A rover's wheel motor has to drive a swinging half shaft through this coupling. Datum is the gearmotor's face. Its 8 mm shaft has a flat 3 mm from the axis and ends 17 mm out. The coupling runs in a 15 mm bore bearing from 3 to 8 mm and under a 17 mm seal lip between 9 and 12 mm, where the fixed housing ends. The half shaft's 16 mm ball is centred at 28 mm; the shaft itself is 7 mm thick and swings up to 28 degrees from the axis. A hardened 4 x 20 cross pin through the ball carries the torque, up to 6 N m, and must slide 1.2 mm each way along the axis. A rubber ring of 2 mm section lies over the pin's ends to keep it in. Grease from the joint mustn't reach the gearbox; a 10 x 1 sealing disc is available. There is 19 mm of room round the axis, in wet grit. We need 160 a year.

The sliding pin decides the material: its slots must be hard, and the journal true. I turn the cup from toughened 42CrMo4, harden the bell and the seal's track, zinc plate the cup and bake it at once against hydrogen cracking. The journal and the track are ground last, down to clean steel: zinc would spoil the journal's fit and wear off under the lip.

The journal is 15 mm and steps up to a 17 mm neck, whose shoulder stops on the bearing's inner ring and whose surface is the seal's track. The bell is 22 mm across with a 16.2 mm socket for the ball. Its two slots are 4.1 mm wide and long enough for the 1.2 mm each way. The pin's ends are chamfered by 0.4 mm, so at 6 N m each pushes with about 340 N along a 1.5 mm line on the slot's flat side, which is why the bell is hardened.

A groove round the bell, down to 20 mm diameter, seats the rubber ring over the pin's ends. The bore is broached with a flat to match the shaft. An M4 set screw at 14.5 mm, just outside the housing, holds the cup endwise. Its hole would let water past the seal and along the shaft to the gearbox, so its thread is sealed with thread-locker. The sealing disc sits in a recess at the socket's floor.

The model, in CadQuery:

```python
"""Drive cup."""

import math
import cadquery as cq

HULL_X = 135
PIVOT_X = 163
PLATE_X = HULL_X
JOINT_Z = PIVOT_X - PLATE_X  # the ball's centre, from the gearmotor's face
NECK_D = 17
LEAD_IN = 0.4
MOTOR_SHAFT_D = 8
MOTOR_FLAT = 3
BELL_D = 22
SOCKET_D = 16.2
BELL_FLOOR = 1.5
CROSS_L = 20
BAND_GROOVE = 2.4
CUP_D, CUP_FROM, CUP_BEARING_W, CUP_SCREW_Z = 15, 3, 5, 14.5  # bearing 6802
CUP_LIP, CUP_DEEP, CUP_SLOT, PLUNGE = 5.5, 9.5, 4.1, 1.2  # PLUNGE is how far the cross pin slides each way in the cup's slots
CUP_PLUG = (10, 1)  # shuts the cup's bore ahead of the motor's shaft
JOURNAL_FIT = 0.01


def half_section(*points):
    """An outline of (radius, z) to revolve about z."""
    return cq.Workplane("XZ").polyline(points).close()


def disc(d, z0, z1):
    """An upright cylinder on the axis."""
    return cq.Workplane("XY", origin=(0, 0, z0)).circle(d / 2).extrude(z1 - z0)


def lead_in(d, at, way, size=LEAD_IN):
    """The cone that chamfers the mouth of a hole that opens toward way."""
    way = cq.Vector(*way)
    return cq.Workplane(obj=cq.Solid.makeCone(d / 2, d / 2 + size, size, cq.Vector(*at) - way * size, way))


CUP_SHOULDER = CUP_FROM + CUP_BEARING_W
CUP_END, CUP_FLOOR = JOINT_Z + CUP_LIP, JOINT_Z - CUP_DEEP
CUP_BELL, CUP_R = CUP_FLOOR - BELL_FLOOR, (CUP_D + JOURNAL_FIT) / 2
CUP_PROFILE = [(CUP_R - 0.5, CUP_FROM), (CUP_R, CUP_FROM + 0.5), (CUP_R, CUP_SHOULDER), (NECK_D / 2 - LEAD_IN, CUP_SHOULDER), (NECK_D / 2, CUP_SHOULDER + LEAD_IN),  # the shoulder stops on the bearing's inner ring
               (NECK_D / 2, CUP_BELL), (BELL_D / 2 - 0.5, CUP_BELL), (BELL_D / 2, CUP_BELL + 0.5), (BELL_D / 2, CUP_END - 0.5), (BELL_D / 2 - 0.5, CUP_END)]
CUP_MOUTH = 1.5  # a countersink wide enough to lead the shaft's flat in


def band_groove(z):
    low, high = z - BAND_GROOVE / 2, z + BAND_GROOVE / 2
    return half_section((CROSS_L / 2, low), (BELL_D, low), (BELL_D, high), (CROSS_L / 2, high)).revolve(360, (0, 0, 0), (0, 1, 0))


def cup_bore():
    """The motor's shaft drives by its flat"""
    r, flat = MOTOR_SHAFT_D / 2 + 0.02, MOTOR_FLAT + 0.02
    y = math.sqrt(r**2 - flat**2)
    return cq.Workplane("XY").moveTo(flat, -y).lineTo(flat, y).threePointArc((-r, 0), (flat, -y)).close().extrude(CUP_END)


def cup_slot():
    return (
        cq.Workplane("XZ")
        .center(0, JOINT_Z)
        .slot2D(2 * PLUNGE + CUP_SLOT, CUP_SLOT, 90)
        .extrude(BELL_D, both=True)
    )


cup = (
    half_section((0, CUP_FROM), *CUP_PROFILE, (0, CUP_END))
    .revolve(360, (0, 0, 0), (0, 1, 0))
    .cut(cup_bore())
    .cut(band_groove(JOINT_Z))
    .cut(lead_in(2 * MOTOR_FLAT, (0, 0, CUP_FROM), (0, 0, -1), CUP_MOUTH))
    .cut(disc(SOCKET_D, CUP_FLOOR, CUP_END))
    .cut(lead_in(SOCKET_D, (0, 0, CUP_END), (0, 0, 1)))
    .cut(disc(CUP_PLUG[0], CUP_FLOOR - CUP_PLUG[1], CUP_FLOOR))
    .cut(cup_slot())
    .cut(cq.Workplane("YZ").center(0, CUP_SCREW_Z).circle(4 / 2).extrude(BELL_D))  # M4 set screw that holds it endwise
)

result = cup
```
